This shaft hangs from a motor and spins a toothed disc in a can of paint or ink at up to 6,000 rpm. No bearing is allowed in the can. Its first critical speed must be at least 7,800 rpm with the disc on.

Datum is the motor's shaft shoulder. The motor's shaft end is 14 mm in diameter and 30 mm long, with a lowered key 5 mm wide and 22 mm long whose top is 8.0 mm from the axis. The motor's own bearings carry everything.

The disc's upper face is 269 mm below the datum. The disc is 60 mm across and 1.52 mm thick, with a 10 mm hole that has two flats 8.5 mm apart. An M6 screw and an 18 mm washer hold it from below. It comes off for cleaning with ordinary spanners, while the shaft stays on the motor.

Peak torque is 1.9 N m. The lower part is immersed in water, ethanol and paint solvents, and must not let liquid inside. 400 a year.

Whirling decides this shaft, so it must be stiff at the top and light below. It is 304, for the solvents: turned, gun-drilled, milled, spark-eroded, balanced and polished.

It is 20.6 mm thick, tapering to 14 mm over the last 95 mm. A 13 mm bore runs 240 mm down from the top. In the parallel part it removes (13 / 20.6)² = 40% of the mass but only (13 / 20.6)⁴ = 16% of the stiffness. I estimate 8,600 rpm for the first critical speed, to be tested. About 9 mm of solid steel keeps liquid out of the bore.

The 14 mm socket is 31 mm deep, so the shaft seats on the shoulder. The keyway is only 1.2 mm deep, which leaves 1.7 mm of wall at its corners. It ends blind, with no run-out for a slotting tool, so it is spark-eroded. Two M4 set screws, square to it, hold the shaft on. The wall there is 3.3 mm, so I chose screws 3 mm long, which lie below the surface. Screws 4 mm long would stand 0.7 mm out of a shaft that spins within reach of a hand.

The flatted spigot is 1.3 mm long, shorter than the disc is thick, so the washer clamps the disc. Flats 13 mm apart take a spanner.

The part in CadQuery (millimetres):

```python
"""Mixing shaft. The H7 socket and its DIN 6885-3 keyway take the IEC 71 shaft end. It seats on the motor's shoulder, and stays there for cleaning."""

import cadquery as cq

PITCH = {4: 0.7, 5: 0.8, 6: 1, 8: 1.25, 10: 1.5, 16: 1.5}
CORE = {4: 3.3, 5: 4.2, 6: 5, 8: 6.8, 10: 8.5}
STUB_D = 14
KEY_W = 5
KEY_ROOF = 8.2
SHAFT_D, SHAFT_L, TAPER_L, NOSE_D = 20.637, 269, 95, 14
SOCKET_DEPTH = 31
KEYWAY_L = 27
SET_SCREWS = (8, 22)  # for M4 x 3: longer ones would stand out of the shaft
HOLLOW_D, HOLLOW_DEPTH = 13, 240  # lightens the overhang, so that it whirls only above 1.3 x the top speed
SPANNER_FLATS, SPANNER_L = 13, 18  # hold the shaft while the disc's screw is turned
SPIGOT_D, SPIGOT_FLATS, SPIGOT_L, NOSE_TAP = 10, 8.5, 1.3, 13
DISC_PLAY = 0.04


def turned(*points):
    """A solid of revolution about Z, from its (radius, z) outline."""
    return cq.Workplane("XZ").polyline(points).close().revolve(360, (0, 0, 0), (0, 1, 0))


def drilled(d, depth):
    """The room of a blind drilled hole below z = 0."""
    return turned((0, 0), (d / 2, 0), (d / 2, -depth), (0, -depth - 0.3 * d))


def tapped(m, depth):
    """The room of a blind tapped hole below z = 0."""
    core, end = CORE[m], depth + 3 * PITCH[m]
    return turned((0, 0), (m / 2, 0), (m / 2, -depth), (core / 2, -depth), (core / 2, -end), (0, -end - 0.3 * core))


r, seat, tip = SHAFT_D / 2, (SPIGOT_D - DISC_PLAY) / 2, -SHAFT_L - SPIGOT_L
shaft = turned((0, 0), (r - 0.5, 0), (r, -0.5), (r, TAPER_L - SHAFT_L), (NOSE_D / 2, -SHAFT_L), (seat, -SHAFT_L), (seat, tip), (0, tip))
for across, up in ((SPIGOT_FLATS - DISC_PLAY, 0), (SPANNER_FLATS, SPANNER_L)):
    shaft = shaft.cut(
        cq.Workplane("XY", origin=(0, 0, tip))
        .rarray(1, across + NOSE_D, 1, 2)
        .rect(NOSE_D, NOSE_D)
        .extrude(up + SPIGOT_L)
    )
shaft = shaft.cut(tapped(6, NOSE_TAP).rotate((0, 0, 0), (1, 0, 0), 180).translate((0, 0, tip)))
shaft = shaft.cut(drilled(HOLLOW_D, HOLLOW_DEPTH)).cut(drilled(STUB_D - 0.5, SOCKET_DEPTH + 1))
shaft = shaft.cut(cq.Workplane("XY").circle(STUB_D / 2).extrude(-SOCKET_DEPTH))
shaft = shaft.cut(
    cq.Workplane("XY", origin=(0, 0, -KEYWAY_L)).box(KEY_ROOF, KEY_W, KEYWAY_L, centered=(False, True, False))
)
shaft = shaft.cut(
    cq.Workplane("XZ").pushPoints([(0, -z) for z in SET_SCREWS]).circle(2).extrude(-SHAFT_D)
)

result = shaft
```
